A 19.02 mm sleeve slides upright in the nose of a punching unit, pushed up by a 17 N spring, and this catch must stop its rise but release it without being taken off. The sleeve has a flat 7.9 mm from its axis, facing the rear; behind it the nose has a pocket 2 mm deep and 11.5 mm wide, open to the bore, with a round end 31.25 mm from the axis. A 1/4-20 button head screw with an 11.1 mm head stands in the pocket 19 mm from the axis, and 1,000 catches are needed yearly.

The load is small, but the edge rubs on a hardened sleeve, so I use hard spring steel strip. At 2 mm it fills the pocket's depth and lets the screw clamp it. The outline is flat, and laser cutting gives it in one step.

The strip is 11 mm wide and 20.7 mm long. Its front end stands 8.3 mm from the axis: 0.4 mm clear of the flat, and 1.2 mm inside the sleeve's full radius, which is the catch.

The screw passes through a slot 6.6 mm wide that allows 2 mm of slide. With the screw slackened and the strip drawn back, the end stands 10.3 mm from the axis and clears the sleeve by 0.8 mm. A 2 mm eye in the tail, just behind the screw head, takes a hook to pull it. The tail is round to match the pocket.

CAD program (OpenSCAD, mm):

```openscad
// Guide retainer: the catch; the guide is the sleeve.
// The origin is on the screw's axis, at the pocket's floor; the sleeve's axis stands at x = 19.

$fn = 96;

RETAINER_X = -19;
RETAINER_WIDTH = 11;
RETAINER_THICK = 2;
RETAINER_HOLE = 6.6;
// its screw slackened, it is drawn back by the eye and the guide lifts out
RETAINER_SLIDE = 2;
RETAINER_TAIL = 10;
RETAINER_EYE = 2;
RETAINER_GAP = 0.4;
GUIDE_FLAT = 7.9;

CORNER_R = 1;
FRONT_X = -RETAINER_X - GUIDE_FLAT - RETAINER_GAP;

module plan() {
    difference() {
        hull() {
            translate([RETAINER_WIDTH / 2 - RETAINER_TAIL, 0])
                circle(d = RETAINER_WIDTH);
            for (side = [-1, 1])
                translate([FRONT_X - CORNER_R, side * (RETAINER_WIDTH / 2 - CORNER_R)])
                    circle(r = CORNER_R);
        }
        hull()
            for (x = [0, RETAINER_SLIDE])
                translate([x, 0])
                    circle(d = RETAINER_HOLE);
        translate([1.5 * RETAINER_EYE - RETAINER_TAIL, 0])
            circle(d = RETAINER_EYE);
    }
}

module retainer() {
    linear_extrude(height = RETAINER_THICK)
        plan();
}

retainer();
```
